This rod is the moving contact of a 15 kV, 200 A loadbreak connector, and crews replace it when it is pitted. Measure from the flat seat on the copper lug that it screws against.

- Lug: 3/8-16 UNC, tapped through 14.5 mm; the pocket behind ends 16.5 mm past the seat. Tightened to 13.5 N m.
- Bushing contact: takes 12.7 mm, with the metal ending 95 mm from the seat.
- Rubber hides the first 21 mm. A wrench of 3 mm wire reaches in from the open end.
- At the far end it holds an insulating pin 6.35 mm across that enters 15 mm. The pin has a groove 5.35 mm across, 5 to 9 mm in from the rod's end.
- 200 A continuous; 10 kA for 0.17 s.

50,000 a year, plus spares.

The stud decides the material. At 13.5 N m the preload is about 7.1 kN, or 165 MPa on its 7.4 mm neck, and twist brings that to about 230 MPa. Chromium copper yields near 420 MPa and still conducts well. The rod is turned from 12.7 mm bright bar and tinned.

The thread is 10.5 mm long. A 2.5 mm relief behind it lets the shoulder seat flat, and a plain 7.4 mm tip guides it in against cross-threading. The stud ends at 15.5 mm, 1 mm short of the pocket's end.

A 3.3 mm cross hole, 72 mm from the seat, takes the wrench. It leaves 85 mm² of copper, or 2.3 A/mm². The far end is drilled 6.5 mm across and 16 mm deep for the pin. A ring stake then presses the wall into the pin's groove, which leaves a shallow band 12.2 mm across.

The part in OpenSCAD (millimetres):

```openscad
// Probe rod. A ring stake drives the rod's wall into the groove of the core pin.

$fn = 96;
eps = 0.01;

PROBE_D = 12.7;
ROD_L = 95;
ROD_EDGE = 0.5;
THREAD_D = 9.525;
THREAD_END = 13;
STUD_L = 15.5;
STUD_EDGE = 1.2;
ROOT_D = 7.4;
UNDERCUT_L = 2.5;
WRENCH_X = -72;
WRENCH_D = 3.3;
PIN_IN_ROD = 15;
PIN_HOLE_D = 6.5;
PIN_HOLE_L = 16;
KEY_END = 6;
KEY_W = 4;
KEY_D = 5.35;
STAKE_D = 12.2;
DRILL_POINT = 0.3;  // cone of a 118 degree drill, in diameters

staked = true;

rod_r = PROBE_D / 2;
thread_r = THREAD_D / 2;
root_r = ROOT_D / 2;
hole_r = PIN_HOLE_D / 2;
seat_x = PIN_HOLE_L - ROD_L;
far = PIN_IN_ROD - KEY_END - ROD_L;
near = far - KEY_W;

// A quarter round about centre (u, v), counterclockwise from angle start.
function quarter(u, v, radius, start) =
    [for (a = [0 : 7.5 : 90]) [u + radius * cos(start + a), v + radius * sin(start + a)]];

// A round body about the x axis, from the corners [along, radius] of its half section.
module spun(corners) {
    rotate([0, 90, 0])
        rotate_extrude()
            polygon([for (c = corners) [c[1], c[0]]]);
}

difference() {
    union() {
        spun(concat(
            [[STUD_L, 0]],
            quarter(STUD_L - STUD_EDGE, root_r - STUD_EDGE, STUD_EDGE, 0),
            [
                [THREAD_END + 1, root_r],
                [THREAD_END, thread_r],
                [UNDERCUT_L, thread_r],
                [UNDERCUT_L, root_r],
                [0, root_r],
                [0, rod_r]
            ],
            quarter(ROD_EDGE - ROD_L, rod_r - ROD_EDGE, ROD_EDGE, 90),
            [
                [-ROD_L, hole_r + ROD_EDGE],
                [ROD_EDGE - ROD_L, hole_r],
                [seat_x, hole_r],
                [seat_x + DRILL_POINT * PIN_HOLE_D, 0]
            ]
        ));
        if (staked)
            spun([
                [near, KEY_D / 2],
                [near, hole_r + eps],
                [far, hole_r + eps],
                [far, KEY_D / 2]
            ]);
    }
    if (staked)
        spun([
            [near - 0.5, rod_r + eps],
            [near - 0.5, rod_r],
            [near + 0.5, STAKE_D / 2],
            [far - 0.5, STAKE_D / 2],
            [far + 0.5, rod_r],
            [far + 0.5, rod_r + eps]
        ]);
    translate([WRENCH_X, 0, 0])
        cylinder(d = WRENCH_D, h = PROBE_D + 2, center = true);
}
```
